Pairs of these links steer the folding legs of a pipe crawler's tracks. One end is fixed to a hinge pin and swings with it; the other guides the middle of a longer link.

- Distance between the two pin axes: 10 mm.
- Hinge pin: its end is 2.02 mm in diameter, with a shoulder 1.9 mm from the linkage's middle plane. Both links of a pair must stay in line on it.
- Knee pin: its 2.47 mm journal turns in the other end.
- The longer link's inner face lies 4.5 mm from the middle plane.
- A body plate lies 2.2 mm below the hinge pin's axis.
- The link swings from 13° to 68° above the body.
- Force along a pair: up to 22 N, when a track's motor stalls in a 100 mm bore.
- Dry pipes, greased pins; 120 needed a year.

Strength hardly matters: half of 22 N on the 4 mm² beside the hinge hole is under 3 MPa. The press fit asks more: 0.02 mm on 2 mm stretches that eye past its yield, by about 1%, which 304 bears without cracking. What counts is that the pair stays parallel and runs without wobble, and both want thickness. Between the pin's shoulder and the longer link there are 2.6 mm, so I use 2.5 mm sheet and leave 0.1 mm to run in. That gives the press fit, and the knee's bearing, at least as much length as the pin's diameter. Sheet sold as 2.5 mm can be 0.1 mm thicker, which would use up the running gap, so I take only sheet that measures 2.53 mm at most, and remove the burrs.

The outline is laser-cut from 304. The holes are then reamed in a jig, because the 10 mm between them sets the straight-line motion: 2.0 mm to press on the hinge pin, 2.5 mm to run on the knee.

The hinge eye is 3.6 mm across and so clears the body plate by 0.4 mm. The knee eye is 4.1 mm, which keeps the same 0.8 mm wall round its larger hole. A 3.2 mm waist joins them, with 3.6 mm fillets.

The model, in build123d:

```python
"""Short link. The hinge pin is tight in the first eye; the knee pin runs in the second.

The origin is on the hinge pin's axis, in the face that meets the pin's shoulder, 1.9 mm from the linkage's middle plane.
"""

from build123d import *

LINK, LINK_W, EYE_D, KNEE_EYE_D = 10, 3.2, 3.6, 4.1
SHORT_T = 2.5
PIN_D = 2
JOURNAL_D = 2.5  # the knee's hole, in which the pin's journal of 2.47 turns


def corners_at(sketch, test):
    return [v for v in sketch.vertices() if test(v)]


SHORT_EYES = (EYE_D, KNEE_EYE_D)


def link_outline(eyes):
    with BuildSketch() as outline:
        Rectangle(LINK * (len(eyes) - 1), LINK_W, align=(Align.MIN, Align.CENTER))
        for k, eye in enumerate(eyes):
            with Locations((LINK * k, 0)):
                Circle(eye / 2)
        fillet(corners_at(outline, lambda v: abs(abs(v.Y) - LINK_W / 2) < 1e-6), EYE_D)
    return outline.sketch


with BuildPart() as link:
    extrude(link_outline(SHORT_EYES), SHORT_T)
    Hole(PIN_D / 2)
    with Locations((LINK, 0)):
        Hole(JOURNAL_D / 2)

result = link.part
```
